Each long side of a low robot has a small panel with an emergency stop and two other fittings. Both sides use the same panel. Positions are from the panel's centre, which is only 152 mm above the floor.

- Skin opening: 187 x 111 mm with square corners, in 1.5 mm sheet; the panel lies flush.
- A frame behind it has an opening of 165 x 88 mm and can be tapped M3 round it.
- Emergency stop: IEC 60947-5-1, 22.3 mm hole, 40 mm head, contacts 38 mm wide.
- Two fittings, buttons or a charging socket: 25 mm thread, 29 mm rim, nut 30 mm across flats.

The stop gets struck in a hurry and must not be confused with its neighbours. The panel comes off with its fittings for wiring. Indoors, 300 a year.

The panel is 1.5 mm DC01, as thick as the skin, and 186 x 110 mm, which leaves a 0.5 mm gap along each side. Its corners are rounded to 7 mm and the opening's are square, so the gap widens to 3.6 mm there, with the frame behind it. It is laser-cut, tumbled because hands meet its edges, and powder coated yellow. The red head of an emergency stop needs a yellow background (ISO 13850), which the body's blue wouldn't give, so the panels are coated apart from the skin. The other two fittings stand on the same yellow, so they are steel grey or black, and only the stop is red.

So near the floor, every millimetre of height helps the hand. I put all three fittings in one row, 26.5 mm above the centre. The nuts' corners then reach 26.5 + 17.3 = 43.8 mm, just inside the frame's opening at 44.

The stop goes to one end, and the holes are 60.5 mm apart. That leaves 26 mm between its head and the next rim, so a palm can strike it alone. Its contacts end at 80 mm, inside the opening at 82.5.

Six M3 screws sit on the frame round the opening, four above and below and one at each end. They take the blow on the stop without the sheet lifting.

The part in build123d (millimetres):

```python
"""Control panel, powder coated yellow as the emergency stop's background."""

from build123d import *

def corners_of(length, width, x=0, y=0):
    return [(x + i * length / 2, y + j * width / 2) for i in (-1, 1) for j in (-1, 1)]


CLEAR = {3: 3.4, 4: 4.5, 5: 5.5, 6: 6.6, 8: 9}  # ISO 273 medium
SHEET = 1.5
PANEL_SIZE = (186, 110)
PANEL_SCREWS = [*corners_of(101, 101), (-89, -14), (89, -14)]
BUTTONS, STOP_AT = [(-60, 26.5), (0.5, 26.5)], (61, 26.5)

with BuildPart() as panel:
    with BuildSketch():
        RectangleRounded(*PANEL_SIZE, 7)
        with Locations(*PANEL_SCREWS):
            Circle(CLEAR[3] / 2, mode=Mode.SUBTRACT)
        with Locations(*BUTTONS):
            Circle(25.2 / 2, mode=Mode.SUBTRACT)
        with Locations(STOP_AT):
            Circle(22.3 / 2, mode=Mode.SUBTRACT)  # IEC 60947-5-1 D22
    extrude(amount=SHEET)

result = panel.part
```
